Four pads a year carry a 2 kg laptop base on the robot's two side housings. The laptop's case may not be drilled, yet it must come off with a screwdriver.

Datum: the 3.4 mm hole in the housing's top flange under each pad, reached only from below. The flange is 2 mm thick, and reaches 18 mm outboard and 12 mm inboard of the hole. The laptop's flat underside is 11 mm above it. On the left side of the robot the laptop's edge runs just 1 mm inboard of the hole; on the right it runs 11 mm outboard. One shape should do for both sides.

People will lift the robot by the laptop, so the pads must hold up the remaining 3.5 kg, about 9 N each.

On the left, the laptop covers less than half of a pad that is centred on its screw. So the pad must spread inboard at the top, and that shape is easiest to print in PA12.

The foot is 27 x 30 mm and 11 mm high, which fills the gap. At the top a lobe of 39 x 15 mm spreads out, centred 6.5 mm inboard of the screw. On the left, 13 mm of its width lies under the case. That gives more than 400 mm² of glue, and 9 N pulls on it with only about 0.02 MPa. The lobe's sides slope inward at 20° as they go down. Its long sides run into the foot; its two ends stop 3.3 mm above the flange, where they still stand out 3.2 mm beyond the foot.

The glue stays on the laptop, and a screw does the parting. A 2.3 mm pilot hole, 9 mm deep, takes a 2.9 x 9.5 mm tapping screw from below. Past the 2 mm flange, 7.5 mm of it enters the pad, and the top 2 mm stay closed, so this screw cannot reach the case. The next length, 13 mm, would go in 11 mm, right up to the case, and must not be used.

The part in FreeCAD (millimetres):

```python
"""Laptop pad."""

import math

import FreeCAD as App
import Part
from FreeCAD import Vector

PLATE_Z = 10
HOUSING_H = 75
HOUSING_T = 2
HOUSING_Z = PLATE_Z - HOUSING_T
HOUSING_TOP = HOUSING_Z + HOUSING_H
LAPTOP_Z = 94
PAD = (27, 30, LAPTOP_Z - HOUSING_TOP)
PAD_PILOT = (2.3, 9)


def slot(half, r, y, z):
    """A level slot outline with its arc centres at x = -half and x = half."""
    a, b = Vector(-half, y - r, z), Vector(half, y - r, z)
    c, d = Vector(half, y + r, z), Vector(-half, y + r, z)
    return Part.Wire([
        Part.LineSegment(a, b).toShape(),
        Part.Arc(b, Vector(half + r, y, z), c).toShape(),
        Part.LineSegment(c, d).toShape(),
        Part.Arc(d, Vector(-half - r, y, z), a).toShape(),
    ])


length, width, height = PAD
pad = Part.makeBox(length, width, height, Vector(-length / 2, -width / 2, 0))
pad = pad.makeFillet(8, [e for e in pad.Edges if abs(e.CenterOfMass.z - height / 2) < 0.01])
pad = pad.makeFillet(5, [e for e in pad.Edges if e.CenterOfMass.z > height - 0.01])

# the lobe that spreads under the laptop
lobe_r = width / 4
lobe_y = width / 4 - 1
lobe_half = (length + 12) / 2 - lobe_r
depth = height * 0.7
inset = depth * math.tan(math.radians(20))
lobe = Part.makeLoft([
    slot(lobe_half, lobe_r - inset, lobe_y, height - depth),
    slot(lobe_half, lobe_r, lobe_y, height),
], True, True)
pad = pad.fuse(lobe).removeSplitter()

pad = pad.cut(Part.makeCylinder(PAD_PILOT[0] / 2, PAD_PILOT[1]))

result = pad
Part.show(result)
```
